A small tracked robot, about 50 kg when loaded, keeps its battery and electronics in a closed hull. This piece is the hull's bottom, front and rear. Datum: the ground under the hull's middle, x right, y rearward, z up, in mm.

- Side plates: 6.35 thick, outer faces at x ±170, edges cut to follow this piece. Their edges have M3 threads at y ±50, ±150, ±250 below, and at z 122 and 170 at both ends.
- Top plate: lies between front and rear, ends at y ±316.1, upper face at z 192. M3 threads in both ends at x 0 and ±90, z 188.8.
- Front: three M8 lamps at x 0 and ±23, z 158. Two latches, each on M4 screws at x ±136, z 132 and 150.
- At least 60 clear of the ground. It rides over edges and may ground with the full weight.
- Outdoors, handled with bare hands.
- 60 a year.

One sheet can form the floor and both ends, which leaves no seam underneath to leak or catch. I take 1.9 mm 5052-H32 because it bends cold without cracking. It is laser-cut and bent four times by 45 degrees, with 3 mm inside radii.

The bends give a 38 × 38 mm slope at front and rear, so the hull slides up an edge where a square corner would butt against it. The floor lies at z 70, which leaves room for screw heads above the 60 mm limit.

The side plates back the sheet along both edges, and M3 clearance holes match their threads. The latches pull on the sheet itself, and 1.9 mm would hold fewer than three turns of an M4 thread. Their holes are therefore 5.4 mm, for pressed-in nuts. The outer edges are chamfered 0.3 mm for the hands, and the piece is anodised.

The model, in CadQuery:

```python
"""Belly."""

import math
import cadquery as cq

T14 = 1.9
T1_4 = 6.35
CLEAR = {2.5: 2.9, 3: 3.4, 4: 4.5, 5: 5.5, 6: 6.6, 8: 9.0}
EDGE_BREAK = 0.3  # cut edges that a hand meets are chamfered or tumbled by this much


def mirrored(points):
    """A right half of an outline, closed by its mirror image."""
    return [*points, *[(-p[0], *p[1:]) for p in reversed(points) if p[0]]]


HULL_X, HULL_Y, HULL_TOP, HULL_FLOOR, CHIN = 170, 318, 192, 70, 38
BELLY_T, BELLY_R, SIDE_T, TOP_T = T14, 3, T1_4, T1_4
SIDE_MID = HULL_X - SIDE_T / 2
FLOOR_SCREWS = range(-250, 251, 100)
WALL_SCREWS = [(s * SIDE_MID, z) for s in (-1, 1) for z in (122, 170)] + [(x, HULL_TOP - TOP_T / 2) for x in (-90, 0, 90)]
LAMPS = [(x, 158) for x in (-23, 0, 23)]
DECK_X = 150
RAIL_LIP = 6
POST = 15.875
POST_IN = RAIL_LIP + POST / 2
LATCH_X, LATCH_SCREWS = DECK_X - POST_IN, (132, 150)


def hull_block(inset, top):
    """A block along the belly's line, that far inside its outer skin."""
    y, z, shift, radius = HULL_Y - inset, HULL_FLOOR + inset, inset * math.tan(math.pi / 8), BELLY_R + BELLY_T - inset
    points = mirrored([(HULL_Y - CHIN - shift, z), (y, HULL_FLOOR + CHIN + shift), (y, top)])
    return (
        cq.Workplane("YZ")
        .polyline(points)
        .close()
        .extrude(HULL_X, both=True)
        .edges("|X")
        .edges("not >Z")
        .fillet(radius)
    )


def make_belly():
    belly = hull_block(0, HULL_TOP)
    belly = belly.faces("|X").edges("not >Z").chamfer(EDGE_BREAK)
    belly = belly.faces(">Z").edges("|X").chamfer(EDGE_BREAK)
    belly = belly.cut(hull_block(BELLY_T, HULL_TOP))

    floor_holes = (
        cq.Workplane("XY", origin=(0, 0, HULL_FLOOR))
        .pushPoints([(s * SIDE_MID, y) for s in (-1, 1) for y in FLOOR_SCREWS])
        .circle(CLEAR[3] / 2)
        .extrude(BELLY_T)
    )
    wall_holes = cq.Workplane("XZ").pushPoints(WALL_SCREWS).circle(CLEAR[3] / 2).extrude(HULL_Y, both=True)
    lamp_holes = cq.Workplane("XZ").pushPoints(LAMPS).circle(8.2 / 2).extrude(HULL_Y)
    latch_holes = (
        cq.Workplane("XZ")
        .pushPoints([(s * LATCH_X, z) for s in (-1, 1) for z in LATCH_SCREWS])
        .circle(5.4 / 2)
        .extrude(HULL_Y)
    )  # clinch nuts
    return belly.cut(floor_holes).cut(wall_holes).cut(lamp_holes).cut(latch_holes)


result = make_belly()
```
